Thirty of these stand between the disc and the front ring of a blower wheel.

- Wheel: 204 mm across, 160 mm eye, 2,800 rpm; rim speed 29.9 m/s. It has to give 845 Pa.
- Disc and ring: 1.2 mm galvanised sheet, inner faces 47 mm apart. The blades alone join them and set that distance.
- Slots in both: 1.2 mm wide, bent through 90° with a 6.9 mm inside radius and 1.1 mm of straight at each end. The corner lies at 95 mm radius. One leg points inward, 25° off the radius; the other points forward in the direction of rotation.
- Nothing may stand more than 0.5 mm outside disc or ring.
- Damp, coarsely filtered air, -5 to 45 °C.
- 18,000 a year; the maker pays for dedicated press tools above 10,000.

At 18,000 a year this piece earns its own press tool, so it is stamped from 1 mm galvanised strip.

The blade curves forward, which throws the air ahead of the rim. I expect about 1.2 × 29.9² = 1,070 Pa from that, still to be tested. Its legs are 13 mm long with a 7 mm inside radius, and reach from about 83 to 101 mm radius, between eye and rim.

The tab at each end follows the same curve but is 4 mm shorter on each leg. The blade's edge beside it forms shoulders, and these hold disc and ring 47 mm apart.

Each tab is peened until it fills its slot. The head is 0.3 mm high and laps the slot's edge by 0.3 mm, so it needs no weld that would burn the zinc.

A blade weighs 8.5 g and pulls outward with 0.0085 × 293² × 0.093 = 68 N. Each tab takes 34 N on 13.8 mm², a shear of 2.5 MPa.

The part in CadQuery (millimetres):

```python
"""Wheel blade. Once peened, each tab fills its slot and has a head."""

import cadquery as cq

SHEET = 1
DISC_T = 1.2
BLADE_L = 47
BLADE_LEG = 13
BLADE_R = 7
TAB_PLAY, TAB_HEAD = 0.1, (0.4, 0.3)  # room all round a tab in its slot; spread and height of its peened head

TAB_LEG = BLADE_R + 2 * SHEET


def blade_section(z, leg, more=0):
    """A blade's or a tab's section at height z, grown by more all round."""
    bend = BLADE_R + SHEET  # from the outer faces to the centre of the bend
    end = leg + more
    inner = SHEET + more
    return (
        cq.Workplane("XY", origin=(0, 0, z))
        .moveTo(-end, -more)
        .lineTo(-bend, -more)
        .tangentArcPoint((more, bend), relative=False)
        .lineTo(more, end)
        .lineTo(-inner, end)
        .lineTo(-inner, bend)
        .tangentArcPoint((-bend, inner), relative=False)
        .lineTo(-end, inner)
        .close()
    )


spread, head = TAB_HEAD
blade = blade_section(0, BLADE_LEG).extrude(BLADE_L)
for z in (-DISC_T, BLADE_L):
    blade = blade.union(blade_section(z, TAB_LEG, TAB_PLAY).extrude(DISC_T))
for z in (-DISC_T - head, BLADE_L + DISC_T):
    blade = blade.union(blade_section(z, TAB_LEG, spread).extrude(head))

result = blade
```
